- Central body of a 25 kg six-rotor crop sprayer; 2,000 a year.
- Datum: centre, arm plane z = 0, nose toward -y.
- Six arm sockets, every 60° from +x, held permanently: 29 mm round from radius 52; 34.8 mm square, corners 14.4, from 85 to 157.5; then an M39 thread, kept clear.
- M3 screws enter each arm from above and below at radii 103 and 137, heads at z ±20.
- Each rotor lifts 41 N, peak 102 N, at radius 702.
- Four leg flanges at z -36, leg axes at (±75, ±41) there; each 20 mm leg leans 21.7° inward and ends inside the body, at z -1.7. Tapping screws 3.5 mm, measured outward and across: (-12, ±18), (24, ±22); outward is 15° off x.
- Same screws for a board (z -30) and plate (z 22): radius 52, 30° off x; and for the bottom cover: (±45.6, ±43), z -36.
- Canopy: six M3 over the arms, radius 148, z 26.
- Nose camera: two M3, 26 mm apart, z -5, with a 9 mm lead hole midway. Tail lamp window.
- Taped on top, z 22: radio receiver 40 x 28 at y -108, power module 40 x 32 at y 106. Grommet for two leads: 12 mm hole at y -70.5.
- Spray mist.

At full throttle an arm bends the body's face by 102 N x (702 - 156) mm = 56 N m, so depth matters more than thick walls. The body is 58 mm deep, from z 22 to -36, with a 2.6 mm outer wall and ribs 1.3 mm thick at their edges.

It is injection-moulded in PA6-GF30 over the six finished sockets. That fixes them for good and avoids six deep side cores at 60 degrees. Lengthwise webs and cross ribs grip each socket. Ribs at radii 103 and 137 meet the bosses for the arm screws, so clamping force goes straight into the structure.

The faces at the arms stop at 156 mm, clear of the threads; nose and tail reach 160 mm. The middle is an open well for wiring, with four columns for board and plate. Most cells open up and down from a 2 mm deck; at nose and tail the deck lies on top. Canopy posts take heat-set inserts, whose threads bear repeated opening.

The part in build123d (millimetres):

```python
"""Body."""

import functools
import math
from build123d import *

ARMS = range(6)
ARM_STEP = 60
DRAFT = 1
FINE_DRAFT = 0.6
M3_CLEAR = 3.4
TAPPER_PILOT = 2.8
TAPPER_GRIP = 12
PILOT_DEPTH = 32
BODY_FACE, BODY_FACE_HALF, BODY_NOTCH, BODY_END, BODY_END_HALF = 156, 36, 143, 160, 30
BODY_TOP, BODY_CHINE, BODY_BOTTOM, BODY_BEVEL = 22, -22, -36, 15
BODY_WALL, DECK, RIB = 2.6, 2, 1.3
LANE, BEVEL_SLOTS = 24, 5  # half the width of the ribbed lane over an arm socket, and the slots under its end
STATIONS = (55, 80, 103, 120, 137)  # the well's wall, then the ring ribs
ROOT_THREAD = 39
ROOT_THREAD_FROM = 157.5
ROOT_END = 170
ROOT_SCREWS, ROOT_SEAT, ROOT_BOSS_D = (103, 137), 20, 10
TUNNEL_D = 26
TUNNEL_START = 52
SOCKET_SHOULDER = 85
SOCKET_PLAY = 0.05
SOCKET_WALL = 2.4
CANOPY_SCREW_R = 148
POST_TOP = 26
POST_D = 7
COLUMN_R, COLUMN_ANGLES = 52, (30, 150, 210, 330)
POWER_BOARD_TOP = -30
CABLE_SHAFT_Y, CABLE_SHAFT_D = -70.5, 12
TAIL_Z, TAIL_WINDOW = 9, [(-9, -7), (9, -7), (13, 7), (-13, 7)]
CAMERA_Z = -5
CAMERA_SCREW_X = 13
CAMERA_WIRE_D = 9
COVER_SCREW_R, COVER_EARS = 60, ((60, -18), (120, 18), (240, -18), (300, 18))  # side of the well, and place along it
STUB = 30
STUB_CORNER = 12
STUB_START = 88
SKID_X, SKID_Z, TEE_Y, SPLAY, RAKE = 217, -406, 80, 21, 6
SOCKET_SCREWS = [(u, side * v) for u, v in ((-12, 18), (24, 22)) for side in (-1, 1)]
CUT = Mode.SUBTRACT


def tan(degrees):
    return math.tan(math.radians(degrees))


def spun(point, degrees):
    """A point turned about z."""
    c, s = math.cos(math.radians(degrees)), math.sin(math.radians(degrees))
    return (point[0] * c - point[1] * s, point[0] * s + point[1] * c, *point[2:])


def anticlockwise(points):
    area = sum(a[0] * b[1] - a[1] * b[0] for a, b in zip(points, points[1:] + points[:1]))
    return points if area > 0 else points[::-1]


def inset(points, by):
    """A polygon with each side moved inward."""
    corners, moved = [Vector(*p) for p in anticlockwise(points)], []
    for k, corner in enumerate(corners):
        a, b = (corner - corners[k - 1]).normalized(), (corners[(k + 1) % len(corners)] - corner).normalized()
        shift = Vector(-a.Y - b.Y, a.X + b.X) * (by / (1 + a.dot(b)))
        moved.append((corner.X + shift.X, corner.Y + shift.Y))
    return moved


def facing(at, way, across=None):
    """The place whose z points along way."""
    return Plane(at, x_dir=across, z_dir=way).location


def outline(points, plane=Plane.XY, corner=0):
    with BuildSketch(plane) as sketch:
        Polygon(*anticlockwise(list(points)), align=None)
        if corner:
            fillet(sketch.vertices(), corner)
    return sketch.sketch


def rounded(width, height, corner, plane=Plane.XY, at=(0, 0)):
    with BuildSketch(plane) as sketch:
        with Locations(at):
            RectangleRounded(width, height, corner)
    return sketch.sketch


def rectangle(x0, x1, y0, y1):
    return [(x0, y0), (x1, y0), (x1, y1), (x0, y1)]


def stub_section(x, more=0):
    return rounded(STUB + 2 * more, STUB + 2 * more, STUB_CORNER + more, Plane.YZ.offset(x))


def turned(profile, at=(0, 0, 0), way=(0, 0, 1), mode=Mode.ADD):
    """Revolves a profile of (diameter, height) about the axis through at."""
    frame = Plane(at, z_dir=way)
    section = Plane(at, x_dir=frame.x_dir, z_dir=-frame.y_dir)
    return revolve(outline([(d / 2, h) for d, h in profile], section), Axis(at, way), mode=mode)


def ring(outside, bore, z0, z1, **where):
    return turned([(bore, z0), (outside, z0), (outside, z1), (bore, z1)], **where)


def peg(d, tip, root, draft=FINE_DRAFT, **where):
    """A round boss or core pin, d across at its tip and wider toward its root."""
    return turned([(0, tip), (d, tip), (d + 2 * abs(tip - root) * tan(draft), root), (0, root)], **where)


def spindle(d, z0, z1, **where):
    """A round boss across a parting at height 0, where it is d across."""
    return turned([(0, z0), (d + 2 * z0 * tan(DRAFT), z0), (d, 0), (d - 2 * z1 * tan(DRAFT), z1), (0, z1)], **where)


def tiers(points, steps, plane=Plane.XY, mode=Mode.ADD):
    """Lofts a polygon through steps of (height, inset)."""
    return loft([outline(inset(points, by), plane.offset(z)) for z, by in steps], ruled=True, mode=mode)


LEG_SIGNS = ((1, 1), (-1, 1), (-1, -1), (1, -1))  # rear left, rear right, front right, front left


def leg_way(k):
    sx, sy = LEG_SIGNS[k]
    return Vector(-sx * tan(SPLAY), -sy * tan(RAKE), 1).normalized()


def leg_point(k, z):
    sx, sy = LEG_SIGNS[k]
    return Vector(sx * SKID_X, sy * TEE_Y, SKID_Z) + leg_way(k) * ((z - SKID_Z) / leg_way(k).Z)


def leg_level(k, z):
    """On a leg's axis at a height: z upright, x outward in the leg's plane."""
    return facing(leg_point(k, z), (0, 0, 1), (-leg_way(k).X, -leg_way(k).Y, 0))


LEG_BOSSES = [tuple((leg_level(k, BODY_BOTTOM) * Pos(p)).position)[:2] for k in range(4) for p in SOCKET_SCREWS]
COLUMNS = [spun((COLUMN_R, 0), angle) for angle in COLUMN_ANGLES]
WELL = [spun((STATIONS[0], y), ARM_STEP * k) for k in ARMS for y in (-LANE, LANE)]
COVER_SCREWS = [spun((COVER_SCREW_R, y), angle) for angle, y in COVER_EARS]
END_SECTORS = (1, 4)  # tail and nose; a sector follows the arm of its number


def sector_rim(k):
    """The body's outline from one arm's face to the next, in the first arm's frame."""
    middle = [(BODY_END, -BODY_END_HALF), (BODY_END, BODY_END_HALF)] if k in END_SECTORS else [(BODY_NOTCH, 0)]
    return [(BODY_FACE, BODY_FACE_HALF), *(spun(p, ARM_STEP / 2) for p in middle), spun((BODY_FACE, -BODY_FACE_HALF), ARM_STEP)]


BODY_OUTLINE = [spun(p, ARM_STEP * k) for k in ARMS for p in sector_rim(k)]
TAIL = Plane((0, BODY_END - TAIL_Z * tan(DRAFT), TAIL_Z), x_dir=(-1, 0, 0), z_dir=(0, 1, tan(DRAFT)))
NOSE = Plane((0, -BODY_END - CAMERA_Z * tan(DRAFT), CAMERA_Z), x_dir=(1, 0, 0), z_dir=(0, -1, -tan(DRAFT)))


def body_skin(less=0, above=0):
    with BuildPart() as skin:
        chine, slant = -BODY_CHINE * tan(DRAFT), less * tan(22.5)
        tiers(BODY_OUTLINE, [(BODY_BOTTOM + less, BODY_BEVEL + slant), (BODY_CHINE + slant, chine + less), (0, less), (BODY_TOP + above, BODY_TOP * tan(DRAFT) + less)])
    return skin.part


def cell(points, mouth, floor):
    """The room between ribs, open at the height mouth."""
    with BuildPart() as room:
        tiers(points, [(mouth, RIB / 2), (floor, RIB / 2 + abs(mouth - floor) * tan(FINE_DRAFT))])
    return room.part


def lane_cells():
    """The cells over and under one arm's socket."""
    thick = BODY_WALL - RIB / 2
    stations = [*STATIONS, BODY_FACE - thick]
    with BuildPart() as cells:
        for x0, x1 in zip(stations, stations[1:]):
            for y0, y1 in ((-LANE, 0), (0, LANE)):
                add(cell(rectangle(x0, x1, y0, y1), BODY_TOP, DECK / 2))
                if x1 in STATIONS:
                    add(cell(rectangle(x0, x1, y0, y1), BODY_BOTTOM, -DECK / 2))
        webs = [LANE * (2 * n / BEVEL_SLOTS - 1) for n in range(BEVEL_SLOTS + 1)]
        add([cell(rectangle(*stations[-2:], *pair), BODY_BOTTOM, -DECK / 2) for pair in zip(webs, webs[1:])])
        for x in ROOT_SCREWS:
            for z in (BODY_TOP + 1, BODY_BOTTOM - 1):
                peg(ROOT_BOSS_D, z, math.copysign(10, z), at=(x, 0, 0), mode=CUT)
    return cells.part.solids()


def sector_cells(k):
    """The cells between two lanes, in the frame of the arm before them."""
    edge = [(x, LANE) for x in STATIONS]
    across = lambda p: spun((p[0], -p[1]), ARM_STEP)
    middle = [tuple((a + b) / 2 for a, b in zip(p, across(p))) for p in edge]
    rim = inset([(0, 0), (BODY_FACE, 0), *sector_rim(k), across((BODY_FACE, 0))], BODY_WALL - RIB / 2)[2:-1]
    corner = (rim[0][0], LANE)
    if k not in END_SECTORS:
        middle[-1] = spun((BODY_NOTCH - 19, 0), ARM_STEP / 2)
    whole = lambda a, b: [edge[a], edge[b], across(edge[b]), across(edge[a])]
    pair = lambda points: [points, [across(p) for p in points]]
    halves = lambda *rings: [p for n in rings for p in pair([edge[n], edge[n + 1], middle[n + 1], middle[n]])]
    if k in END_SECTORS:  # a flat deck for a module, cored from below
        cells = [cell(p, BODY_BOTTOM, BODY_TOP - DECK) for p in (whole(0, 1), *halves(1, 2, 3))]
        border = [[edge[-1], corner, *rim, across(corner), across(edge[-1])]]
    else:  # the leg's end stands in the first lower cell
        cells = [cell(p, BODY_TOP, DECK / 2) for p in (whole(0, 1), *halves(1, 2, 3))] + [cell(p, BODY_BOTTOM, -DECK / 2) for p in (whole(0, 2), *halves(2, 3))]
        border = pair([edge[-1], corner, *rim[:2], middle[-1]])
    with BuildPart() as floor:
        tiers(BODY_OUTLINE, [(BODY_BOTTOM + BODY_WALL, BODY_BEVEL + 1), (BODY_CHINE + BODY_WALL + 1.5, 0), (BODY_TOP + 1, 0)])
    return cells + [cell(p, BODY_TOP, BODY_BOTTOM) & (Rot(Z=-ARM_STEP * k) * floor.part) for p in border]


def arm_socket_skin(play=0):
    with BuildPart() as skin:
        ring(TUNNEL_D + 3 + 2 * play, 0, TUNNEL_START, STUB_START, way=(1, 0, 0))
        extrude(stub_section(SOCKET_SHOULDER, SOCKET_WALL + play), ROOT_THREAD_FROM - SOCKET_SHOULDER)
        ring(ROOT_THREAD + 2 * play, 0, ROOT_THREAD_FROM, ROOT_END, way=(1, 0, 0))
    return skin.part


def tail_window(reach=1):
    with BuildPart() as window:
        tiers(TAIL_WINDOW, [(-4, 0), (reach, -(reach + 4) * tan(DRAFT))], Plane(TAIL.origin, TAIL.x_dir, (0, 1, 0)))
    return window.part


@functools.cache
def body_moulding():
    lane, sectors = lane_cells(), {True: sector_cells(END_SECTORS[0]), False: sector_cells(0)}
    with BuildPart() as well:
        for z in (BODY_TOP, BODY_BOTTOM):
            tiers(WELL, [(0, 2), (z, 2 - abs(z) * tan(FINE_DRAFT))])
    with BuildPart() as post:
        peg(POST_D, POST_TOP, 14, at=(CANOPY_SCREW_R, 0, 0))
    with BuildPart() as arm_holes:
        peg(3.92, POST_TOP - 7, POST_TOP, at=(CANOPY_SCREW_R, 0, 0))  # M3 heat-set insert
        for x in ROOT_SCREWS:
            for side in (1, -1):
                peg(6.6, ROOT_SEAT * side, 37 * side, at=(x, 0, 0))
                ring(M3_CLEAR, 0, 10 * side, ROOT_SEAT * side, at=(x, 0, 0))
    with BuildPart() as column:
        spindle(7.6, POWER_BOARD_TOP, BODY_TOP, at=(COLUMN_R, 0, 0))
        tiers(rectangle(COLUMN_R + 2, COLUMN_R + 7, -1.3, 1.3), [(POWER_BOARD_TOP, 0.35), (0, 0), (BODY_TOP, 0.3)])
    with BuildPart() as leg_boss:
        peg(7, BODY_BOTTOM, 0)
    with BuildPart() as cover_boss:
        peg(7, BODY_BOTTOM, 0, at=(COVER_SCREW_R, 0, 0))
        tiers(rectangle(STATIONS[0], COVER_SCREW_R, -1, 1), [(BODY_BOTTOM, 0), (0, -0.4)])
    with BuildPart() as pilot:
        peg(TAPPER_PILOT - 2 * (PILOT_DEPTH - TAPPER_GRIP / 2) * tan(FINE_DRAFT), PILOT_DEPTH, 0)
    with BuildPart() as flutes:  # in the bevel at nose and tail
        chine, keel = BODY_END - 2, BODY_END - BODY_BEVEL + 1.5
        for x in range(-21, 22, 7):
            extrude(outline([(keel, BODY_BOTTOM + 3), (chine, BODY_CHINE), (chine, BODY_BOTTOM), (keel, BODY_BOTTOM)], Plane.YZ.offset(x)), 1.25, both=True)
    with BuildPart() as body:
        add(body_skin())
        add([flutes.part, Rot(Z=180) * flutes.part], mode=CUT)
        add([well.part] + [Rot(Z=ARM_STEP * k) * room for k in ARMS for room in (*lane, *sectors[k in END_SECTORS])], mode=CUT)
        add([Rot(Z=ARM_STEP * k) * post.part for k in ARMS] + [Rot(Z=angle) * column.part for angle in COLUMN_ANGLES] + [Pos(p) * leg_boss.part for p in LEG_BOSSES]
            + [Rot(Z=angle) * Pos(0, y) * cover_boss.part for angle, y in COVER_EARS])
        add([Rot(Z=ARM_STEP * k) * arm_holes.part for k in ARMS] + [tail_window()]
            + [Pos(*p, BODY_BOTTOM) * pilot.part for p in LEG_BOSSES + COVER_SCREWS]
            + [facing((*p, z), (0, 0, way)) * pilot.part for p in COLUMNS for z, way in ((POWER_BOARD_TOP, 1), (BODY_TOP, -1))], mode=CUT)
    return body.part


BODY_DRILLED = [((0, CABLE_SHAFT_Y, BODY_TOP), (0, 0, -1), CABLE_SHAFT_D, DECK + 1)] + [
    (tuple(NOSE.from_local_coords((x, 0))), tuple(-NOSE.z_dir), d, BODY_WALL + 2) for x, d in ((-CAMERA_SCREW_X, M3_CLEAR), (CAMERA_SCREW_X, M3_CLEAR), (0, CAMERA_WIRE_D))]

with BuildPart() as body:
    add(body_moulding())
    add([Rot(Z=ARM_STEP * k) * arm_socket_skin(SOCKET_PLAY) for k in ARMS], mode=CUT)
    add([ring(d, 0, -1, depth, at=at, way=way, mode=Mode.PRIVATE) for at, way, d, depth in BODY_DRILLED], mode=CUT)

result = body.part
```
